- Holds a small slip clutch together and backs its spring, in a toy's gearbox.
- Datum: the outer end of the clutch's plastic pinion, outward positive, in mm.
- The pinion has a bore of 2.94, 8.6 deep, into which the shaft is pressed for good.
- A gear with a 3.2 bore turns and slides on it between 0.8 and 10.4.
- The spring, 5.6 inside and 7.4 outside, needs its seat at 10.6 and pushes outward with up to 21 N. It lies in a cup of 7.8 bore that surrounds the seat as well.
- A blind bearing in the cover, bored 3.2, runs from 11.9 to 13.45.
- 100,000 a year, in grease.

Seat and shaft are one piece of steel. A clip in a groove would be one more part to fit against the spring, and could jump off inside a closed gearbox.

The shank is 3 mm, to press into the pinion and run free in the two 3.2 mm bores. The collar is 7 mm across, which covers most of the spring's wire and still clears the cup by 0.4 mm all round. It is 1.1 mm thick and leaves 0.2 mm to the cover's bearing.

Turned from 7 mm bar, nearly four fifths of the metal would become swarf, so the collar is upset from C10C wire.

The inner end is knurled to hold in the plastic against 21 N. It is pressed to the bottom of its bore, and that puts the spring's seat at 10.6 mm. Overall it is 21.9 mm long, with both ends chamfered.

The part in CadQuery (millimetres):

```python
"""Clutch shaft, with its inner end at z = 0 and outward along +z. The brief's datum, the pinion's outer end, is at z = 8.6.

COLLAR_AT, SHAFT_FOOT and PIN_FOOT count from the toy's middle plane, 32.6 inward of that datum.
PIN_FOOT and PIN_L belong to the gear pins beside the shaft, which ends 0.1 short of their outer ends.
"""

import cadquery as cq

PIN_L = 18
PIN_FOOT = 28
SHAFT_D, COLLAR_D, COLLAR_AT, COLLAR_T, SHAFT_FOOT = 3, 7, 43.2, 1.1, 24


def shaft_profile():
    r, collar, end = SHAFT_D / 2, COLLAR_AT - SHAFT_FOOT, PIN_FOOT + PIN_L - 0.1 - SHAFT_FOOT
    return [(0, 0), (r - 0.3, 0), (r, 0.3), (r, collar), (COLLAR_D / 2, collar), (COLLAR_D / 2, collar + COLLAR_T),
            (r, collar + COLLAR_T), (r, end - 0.3), (r - 0.3, end), (0, end)]


def make_clutch_shaft():
    """Headed, with a collar for the spring; its knurled end is pressed home in the clutch pinion, which sets the spring's length.
    The knurl is drawn plain."""
    return cq.Workplane("XZ").polyline(shaft_profile()).close().revolve(360, (0, 0), (0, 1))


result = make_clutch_shaft()
```
